A torch slide on two 20 mm rods must stop at a set place, against a 14 mm wide collar on each rod. The collar's set screw alone would slip when the handwheel drives the slide into it with 1.5 kN. This part backs the collar from the slide's fixed end plate, whose face is 198 mm from the collar. The collar is 32 mm in diameter. A nut flange on the slide reaches to within 18 mm of the rod's axis. We fit 120 a year.

A tube over the rod carries the thrust straight from collar to end plate, with nothing to adjust. Its length, 198 mm, fixes the stop.

I use precision steel tube, 25 mm outside with a 2 mm wall. The 21 mm bore slips over the 20 mm rod with half a millimetre all round. The wall's section is 145 mm², so even if one sleeve takes the whole 1.5 kN it sees about 10 MPa. The rod inside keeps it from buckling.

At 12.5 mm radius it stays clear of the nut flange and bears fully on the 32 mm collar. Sawing square to length is the only shaping needed; the sleeve is then blackened.

The model, in FreeCAD:

```python
"""Arm sleeve."""

import FreeCAD as App
import Part
from FreeCAD import Vector

COLLAR, STOP_SLEEVE = (32, 14), (25, 2)
SLIDER_L = 110
ARM_Y = (-220, 227)
SADDLE_Y, REACH_BACK = 55, 8
REACH_STOP = SADDLE_Y - REACH_BACK - SLIDER_L / 2


def stop_sleeve(length):
    """It backs a stop collar, whose set screw alone would slip under the lead screw's thrust."""
    sleeve = Part.makeCylinder(STOP_SLEEVE[0] / 2, length)
    bore = Part.makeCylinder(STOP_SLEEVE[0] / 2 - STOP_SLEEVE[1], length)
    return sleeve.cut(bore)


def make_arm_sleeve():
    return stop_sleeve(REACH_STOP - COLLAR[1] - ARM_Y[0])


result = make_arm_sleeve()
Part.show(result)
```
